- Supports the lower run of a rubber track between its end wheels. Two rollers turn freely, end to end, on each fixed steel pin.
- Pin: 12 mm across. The pair shares 118.9 mm of it, between a steel washer of 24 mm and an aluminium rail.
- Track: its smooth inner path lies 15 mm from the pin's axis. It is 44 wide, centred on the horns; on both sides of it stand teeth of the same height, 3 wide at the tip and 12.5 apart.
- Guide horns stand on that path in a row, centred where the two rollers meet. They are 15 wide at the foot, 12 at the tip and 5.5 high, and must pass between the rollers and be guided sideways by them.
- Load: up to 2.4 kN on one pair, when one side of the machine stands on a ridge; side thrust from the horns in turns.
- Track speed up to 9.5 m/min; grit and water, no greasing.
- 12,000 a year.

Without grease, in wet grit, I want a plastic that runs on steel by itself: acetal. The pressure is low. Half of 2.4 kN on a bore of 12.25 × 58 mm is 1.7 N/mm² on average. Over a gap between the track's teeth only the smooth path carries the roller, on 13 mm beside the shoulder, and the middle of that lies 15 mm from the hub end of the bore. The pressure then spreads over 3 × 15 = 45 mm and peaks at 2 × 1200 / (12.25 × 45) = 4.4 N/mm² at the hub end. Acetal yields only at some 60 N/mm², but the bore will wear there first. It slides at only about 0.06 m/s.

The outside is 30 mm, set by the track's path. Each roller is 59 long, so a pair leaves 0.9 mm of end play. The last 8 mm is turned down to a 16 mm hub. Where two hubs meet they form a groove 16 wide and 7 deep: the horns pass with about half a millimetre at each side and 1.5 under their tips, and the shoulders guide them. The shoulder's edge has a 1 mm chamfer to lead them in.

The wall is nearly 9 mm thick, which would sink and void in a mould, so the roller is turned from rod. The bore has 0.25 mm of play on the pin, and its ends are chamfered.

CAD program (CadQuery, mm):

```python
"""Roller. The track's horns run between the shoulders of two."""

import cadquery as cq

HORN_GAP = 16
ROLLER_D = 30
PIN_D = 12
ROLLER_L, ROLLER_HUB = 59, 16  # two on each pin, hub to hub


def section(*points):
    """Half the section of a round piece, as radius and height."""
    return cq.Workplane("XZ").polyline(points).close()


ROLLER_BORE = PIN_D + 0.25

bore, r, hub, shoulder = ROLLER_BORE / 2, ROLLER_D / 2, ROLLER_HUB / 2, ROLLER_L - HORN_GAP / 2
roller = section(
    (bore + 0.5, 0),
    (r - 0.5, 0),
    (r, 0.5),
    (r, shoulder - 1),
    (r - 1, shoulder),
    (hub, shoulder),
    (hub, ROLLER_L),
    (bore + 0.5, ROLLER_L),
    (bore, ROLLER_L - 0.5),
    (bore, 0.5),
).revolve(360, (0, 0, 0), (0, 1, 0))

result = roller
```
